Everything a cargo block lifts hangs on this nut: it holds a thrust bearing up on the shank of the swivel eye. Datum: the bearing's lower face; depths downward.

- Load 178 kN, proof 356 kN, breaking load 890 kN.
- Bearing ring: 45 mm bore, 82 mm outside; needs support across its width.
- Shank: M42 × 3, with full thread from depth 7, ending at depth 55. An 8 mm hole for a spring pin crosses it at depth 44, drilled beforehand; nothing may be drilled at assembly.
- The eye's axial play is set by turning this nut, to about 1 mm, and must then stay.
- Room: radius 48; a sheave turns at depth 64.
- 1,000 a year, in greasy, damp surroundings.

The nut must lock at almost any height with a hole that is already there. Six slots, 8 mm wide and 14 mm high, are milled across its lower end. On a 3 mm pitch one meets the shank's hole every 0.5 mm of travel, so play can be set within 0.25 mm of the 1 mm wanted.

The nut is 52 mm high, which leaves 31 mm of engaged thread between the start of the shank's thread and the slots. Its shear area is about π × 38.3 × 31 × 0.75 = 2,800 mm²: 64 N/mm² at working load and 318 at breaking load, well within heat-treated 42CrMo4.

An 83 mm flange, 10 mm thick, backs the whole bearing ring. A 45 degree cone carries it down to the 65 mm body.

It is turned from bar, with bearing face and thread cut in one chucking so that the ring is loaded evenly, then slotted and zinc plated.

The model, in CadQuery:

```python
"""Collar nut, drawn upward from its lower end at z = 0; the bearing's lower face, the brief's datum, is at z = 52."""

import cadquery as cq

SHANK_THREAD = 42
COLLAR_D, COLLAR_H, FLANGE_D, FLANGE_H = 65, 52, 83, 10
COLLAR_SLOTS, COLLAR_SLOT_H = 6, 14
COLLAR_PIN_D = 8

# A slot meets the shank's pin hole at every 0.5 of travel, so the eye's play is set to 0.75 to 1.25
body, flange, thread, neck = COLLAR_D / 2, FLANGE_D / 2, SHANK_THREAD / 2, COLLAR_H - FLANGE_H
collar = (
    cq.Workplane("XZ")
    .polyline([(thread + 1, 0), (body - 1, 0), (body, 1), (body, neck - flange + body), (flange, neck), (flange, COLLAR_H - 0.5), (flange - 0.5, COLLAR_H),
               (thread + 1, COLLAR_H), (thread, COLLAR_H - 1), (thread, 1)])
    .close()
    .revolve(360, (0, 0), (0, 1))
)
slot = cq.Workplane("XY").box(FLANGE_D, COLLAR_PIN_D, COLLAR_SLOT_H, centered=(True, True, False))
for i in range(COLLAR_SLOTS // 2):
    collar = collar.cut(slot.rotate((0, 0, 0), (0, 0, 1), i * 360 / COLLAR_SLOTS))

result = collar
```
